In a spinning reel, this part takes the crank's torque to a pinion at a right angle, 5.2 times faster, and to a small gear that moves the spool. On the crank axis, from the plane of the pinion's axis: the pinion (five-start, left-hand, lead 15.25 mm, 9.7 mm outside, 7.1 mm root) passes 7.5 mm to one side, with teeth from 6.8 to 15 mm in front of the crank axis; 8 mm bushes with shims stand 7.5 mm out on both sides and reach to 14.6 mm; a 39-tooth gear of module 0.6, shifted by 0.08, lies 16.8 mm away, from 5.1 to 7.2 mm on the far side; the spool's 4 mm shaft runs on behind the pinion, and its slider, with the slider's screw, comes within 4.3 mm of the crank axis and reaches from 3.1 mm on the near side to 4.9 mm on the far side. A 4 mm square crank shaft must enter from either end; steady torque is 1.1 N m, a rare shove gives 2.6 N m, and 100,000 are wanted yearly, to run in grease.

Two gears, an axle and a square hole in one piece call for zinc die casting. All the teeth open along the axle, so the die needs no slides for them; only the journals and the neck beside the pinion are turned.

5.2 to 1 on five starts means 26 face teeth. They lie between 9.7 and 12.6 mm radius, on a disc 25.6 mm across, and leave 0.15 mm at the pinion's tips and roots. The spur gear has 16 teeth; a profile shift of 0.45 fills the 16.8 mm centres, as unshifted gears would need 16.5.

The journals are 7.8 mm, with 0.2 mm of play in the bushes. Shoulders 7.4 mm out leave 0.1 mm to each shim. The square hole is cored from both ends and narrows from 4.3 to 4.05 mm at the middle.

At 2.6 N m the face teeth carry about 230 N. That is estimated to overload the zinc at their roots, so the rare shove remains a weakness to test.

The model, in CadQuery:

```python
"""Drive gear."""

from math import acos, cos, degrees, pi, radians, sin, tan
import cadquery as cq

EDGE = 0.3
CRANK_POSE = 229.5
ROTOR_POSE = -15
FACE_TEETH, FACE_R, FACE_TIP, FACE_ROOT, FACE_BACK = 26, 12.8, -3.7, -5, -6.3
FACE_TOOTH = [  # radius; across the tooth: root, tip, tip, root
    (9.7, -1.56, -1.13, -0.59, 0.04), (10.3, -1.45, -1.09, -0.38, 0.19), (10.9, -1.43, -1.06, -0.08, 0.39),
    (11.5, -1.39, -0.91, 0.26, 0.65), (12.1, -1.25, -0.72, 0.47, 1.07), (12.6, -1.08, -0.49, 0.68, 1.41)]
PINION_TEETH = 5
MODULE = 0.6
SPUR_TEETH = 16
SHIFT = 0.45
BACKLASH = 0.08
OSC_FRONT = 5.1
AXLE_D, AXLE_END, AXLE_SHOULDER, SQUARE, NECK_Y, NECK_R = 7.8, 15.2, 7.4, 4, -3.3, 5.8


def polar(r, angle):
    return r * cos(radians(angle)), r * sin(radians(angle))


def around_y(solid, count, phase=0):
    """Copies of a solid, evenly spaced about the axle."""
    return cq.Compound.makeCompound(
        [solid.rotate(cq.Vector(0, 0, 0), cq.Vector(0, 1, 0), phase + 360 * k / count) for k in range(count)])


def gear_radii(teeth, shift):
    return [MODULE * (teeth / 2 + shift + height) for height in (-1.25, 0, 1)]


def gear(teeth, shift, y, height, taper):
    """An involute spur gear, 20 degrees pressure angle, narrowing by the taper from y upwards."""
    pitch = MODULE * teeth / 2

    def involute(r):
        a = acos(min(1, pitch * cos(radians(20)) / r))
        return tan(a) - a

    def half(r):
        """Half a tooth's angle at a radius."""
        return degrees((pi / 2 + 2 * shift * tan(radians(20))) / teeth - BACKLASH / 2 / pitch + involute(pitch) - involute(r))

    def disc(r, x=0, z=0):
        return cq.Solid.makeCone(r, r - height * tan(radians(taper)), height, cq.Vector(x, y, z), cq.Vector(0, 1, 0))

    radii = gear_radii(teeth, shift)
    root, _, tip = radii

    # each flank is an arc through its root, middle and tip points; a tooth is what the two flank discs share
    flank = cq.Edge.makeThreePointArc(*[cq.Vector(*polar(r, half(r))) for r in radii])
    centre, flank_r = flank.arcCenter(), flank.radius()
    tip_disc = disc(tip).rotate(cq.Vector(0, 0, 0), cq.Vector(0, 1, 0), 90)
    tooth = (
        cq.Workplane(obj=disc(flank_r, centre.x, centre.y))
        .intersect(cq.Workplane(obj=disc(flank_r, centre.x, -centre.y)))
        .intersect(cq.Workplane(obj=tip_disc))
        .solids().val()
    )
    return cq.Workplane(obj=disc(root)).union(around_y(tooth, teeth))


def square_bore():
    """Half of the square hole, from the +Y end to the middle; its mirror image makes the other half."""
    half = SQUARE / 2 + 0.17
    return (
        cq.Workplane("XZ", origin=(0, AXLE_END, 0))
        .rect(2 * half, 2 * half)
        .extrude(AXLE_END, taper=0.55)
    )


def make_drive_gear():
    r = AXLE_D / 2
    drive = (
        cq.Workplane("XY")
        .polyline([
            (0, -AXLE_END), (r - EDGE, -AXLE_END), (r, EDGE - AXLE_END), (r, -AXLE_SHOULDER), (5.6, -AXLE_SHOULDER),
            (6.2, FACE_BACK - 0.4), (FACE_R, FACE_BACK), (FACE_R, FACE_ROOT), (NECK_R + 0.1, FACE_ROOT),
            (NECK_R, NECK_Y), (r, NECK_Y), (r, AXLE_END - EDGE), (r - EDGE, AXLE_END), (0, AXLE_END)])
        .close()
        .revolve(360, (0, 0, 0), (0, 1, 0))
    )

    sections = [
        cq.Wire.makePolygon(
            [cq.Vector(u, y, v) for y, v in zip((FACE_ROOT, FACE_TIP, FACE_TIP, FACE_ROOT), row)], close=True)
        for u, *row in FACE_TOOTH]
    tooth = cq.Solid.makeLoft(sections, True)
    phase = CRANK_POSE - ROTOR_POSE * PINION_TEETH / FACE_TEETH
    drive = drive.union(around_y(tooth, FACE_TEETH, phase))

    drive = drive.union(gear(SPUR_TEETH, SHIFT, OSC_FRONT, AXLE_SHOULDER - OSC_FRONT, 0.6))

    bore = square_bore()
    return drive.cut(bore).cut(bore.mirror("XZ"))


result = make_drive_gear()
```
